Two of these lift a 950 kg transformer by a two-leg sling. Each stands on a steel pad on the cover, 130 long, 40 wide and 5 thick, with the long side pointing towards the other lug. Zero is the pad's top, at its middle.

The pull is 5.5 kN, in the lug's own plane, leaning 30° from vertical towards the other lug. Hooks and shackles are up to 35 mm thick where they pass through. An oil gauge stands on the cover with its axis 71 to one side of the lug's plane, so the hook should hang in that plane and not swing over. It stays outdoors for decades. 2,400 a year.

The pull stays in one plane, so a single flat plate in that plane is enough. I cut it by laser from 8 mm S355 and weld it to the pad.

The eye is 40 across for a 35 mm hook, centred 40 above the pad. Round it runs a crown of R36, which leaves 16 mm of steel. Across the eye the mean stress is 5,500/(2 × 16 × 8) = 21 MPa.

The sides spread slightly down to a foot 80 long, which leaves 25 mm of pad at each end. The sideways part of the pull is 2.75 kN. Taken at the top of the eye, 60 above the pad, it bends the foot to 19 MPa, and the upward part adds 7. That leaves plenty for a snatched lift and a worn edge.

CAD program (build123d, mm):

```python
"""Lifting lug."""

from build123d import *

LUG_T = 8
LUG_EYE_D = 40
LUG_EYE_Z = 40
LUG_R = 36
LUG_FOOT = 80

with BuildPart() as part:
    with BuildSketch(Plane.XZ):
        with BuildLine():
            crown = CenterArc((0, LUG_EYE_Z), LUG_R, 6, 168)
            Polyline(crown @ 1, (-LUG_FOOT / 2, 0), (LUG_FOOT / 2, 0), crown @ 0)
        make_face()
        with Locations((0, LUG_EYE_Z)):
            Circle(LUG_EYE_D / 2, mode=Mode.SUBTRACT)
    extrude(amount=LUG_T / 2, both=True)

result = part.part
```
